On the tail of a motor shaft, one part has to carry a slipping brake disc and an encoder ring. Measure from the rear face of the shaft's 15 x 21 bearing, whose inner ring is 16.8 mm across and must be clamped. The shaft is 15 mm up to 3.2 mm, with a flat 7.05 mm from the axis, then M14 x 0.5 to 6.5 mm, where a nut of 17.6 x 2.5 goes on.

The disc, bored 20.2 and 0.8 thick, must run at 4.8 to 5.6 mm and slip at 0.2 N m. A wave spring of 20.3 x 23, giving 50 N at 0.9 mm height, and an M20 x 0.5 ring nut 2.2 wide are available for that. A magnet ring, 20 x 34.5 x 1.2, must end 0.4 mm short of a sensor at 7.6 mm. Round the hub the fixed bore is 19.2 for the first millimetre, 23.8 up to 4.3 mm and 35.8 beyond. Top speed is 4,040 rpm; 1,500 a year.

The slip torque should be set on the bench, before the hub meets the shaft. So disc, spring and nut all sit on the hub itself, in front of a 24 mm collar. Two friction faces at 11 mm radius give 50 x 2 x 0.18 x 0.011 = 0.2 N m. When the disc slips, the spring can drag the nut round with half of that, about what its thread resists, so medium threadlocker holds the setting. The collar is only 0.4 thick, because its other face sets the magnet ring at 6 mm and so its 0.4 air gap.

The nose is 16.8 across and 1.5 long: it presses on the bearing's inner ring alone and clears the 19.2 bore. Behind the bore an 18 mm recess hides the shaft nut, so it adds no length.

I turn it from 42CrMo4 bar bought quenched and tempered, since the recess leaves a 1 mm wall beside the disc. The bore is turned to 13 mm only, since the flat stands inside its 15 mm circle. Round and flat are then milled, and the cutter runs on past both corners, so the shaft's sharp edges find room. Blackening keeps off rust only while it holds a film of oil, so the hub is stored oiled. It is degreased before the disc goes on, as the 0.18 is for dry steel; from then on the closed case shelters it.

CAD program (OpenSCAD, mm):

```openscad
// Brake hub. Carries nut, spring and brake disc in front of its collar, and the motor's encoder ring behind it.

$fn = 96;
eps = 0.01;

EDGE = 0.3;  // chamfer of outside edges and lead-ins
BREAK = 0.2;  // chamfer of small edges
PILOT_PLAY = 0.03;  // added to the bore, and taken off the magnet ring's seat
SEAT_GRIP = 0.006;
REAR_BEARING = [15, 21, 4];
REAR_BEARING_AT = 43;
BEARING_RING_T = 0.9;
CARRIER_LIP = 1;
HUB_AT = REAR_BEARING_AT + REAR_BEARING[2];
HUB_D = 20;
HUB_SEAT_L = 4.2;
HUB_COLLAR_D = 24;
HUB_COLLAR_T = 0.4;
HUB_RECESS_D = 18;
HUB_RELIEF_W = 4.4;  // the cutter runs on past both corners of the bore's flat
HUB_RELIEF_L = 5.4;
DISC_AT = 51.8;
DISC_T = 0.8;
SHAFT_FLAT = 7.05;  // from the axis: the shaft's flat, which drives the hub
MOTOR_MAGNET = [20, 34.5, 1.2];
ENCODER_AT = DISC_AT + DISC_T + HUB_COLLAR_T;
SHAFT_SEAT_D = REAR_BEARING[0] + SEAT_GRIP;
HUB_THREAD_Z = CARRIER_LIP + 0.5;
HUB_DISC_Z = DISC_AT - HUB_AT;
HUB_MAGNET_Z = ENCODER_AT - HUB_AT;
HUB_L = HUB_MAGNET_Z + MOTOR_MAGNET[2] - BREAK;
HUB_NOSE_D = REAR_BEARING[0] + 2 * BEARING_RING_T;
HUB_BORE = SHAFT_SEAT_D + PILOT_PLAY;
HUB_PILOT_D = 13;
HUB_REGISTER_D = MOTOR_MAGNET[0] - PILOT_PLAY;
HUB_LEAD_IN = (HUB_BORE - HUB_PILOT_D) / 2 + EDGE;

// Both sides of the half section as [diameter, z], from the front to the rear.
HUB_OUTSIDE = [
    [HUB_NOSE_D, 0],
    [HUB_NOSE_D, HUB_THREAD_Z],
    [HUB_D - 2 * EDGE, HUB_THREAD_Z],
    [HUB_D, HUB_THREAD_Z + EDGE],
    [HUB_D, HUB_DISC_Z + DISC_T],
    [HUB_COLLAR_D, HUB_DISC_Z + DISC_T],
    [HUB_COLLAR_D, HUB_MAGNET_Z],
    [HUB_REGISTER_D, HUB_MAGNET_Z],
    [HUB_REGISTER_D, HUB_L - BREAK],
    [HUB_REGISTER_D - 2 * BREAK, HUB_L]
];
HUB_INSIDE = [
    [HUB_PILOT_D + 2 * HUB_LEAD_IN, 0],
    [HUB_PILOT_D, HUB_LEAD_IN],
    [HUB_PILOT_D, HUB_SEAT_L],
    [HUB_RECESS_D, HUB_SEAT_L],
    [HUB_RECESS_D, HUB_L - BREAK],
    [HUB_RECESS_D + 2 * BREAK, HUB_L]
];

module half_section(outside, inside) {
    inner = [for (k = [len(inside) - 1 : -1 : 0]) inside[k]];
    polygon([for (p = concat(outside, inner)) [p[0] / 2, p[1]]]);
}

// The round bore with its flat, to fit the shaft's tail.
module flatted_bore(play) {
    difference() {
        circle(d = SHAFT_SEAT_D + play);
        translate([SHAFT_FLAT + play / 2, -SHAFT_SEAT_D / 2])
            square(SHAFT_SEAT_D);
    }
}

module hub_bore() {
    flatted_bore(PILOT_PLAY);
    translate([SHAFT_FLAT + PILOT_PLAY / 2 - HUB_RELIEF_W / 2, 0])
        hull()
            for (side = [-1, 1])
                translate([0, side * HUB_RELIEF_L / 2])
                    circle(d = HUB_RELIEF_W);
}

module hub() {
    difference() {
        rotate_extrude()
            half_section(HUB_OUTSIDE, HUB_INSIDE);
        translate([0, 0, -eps])
            linear_extrude(HUB_L + 2 * eps)
                hub_bore();
    }
}

hub();
```
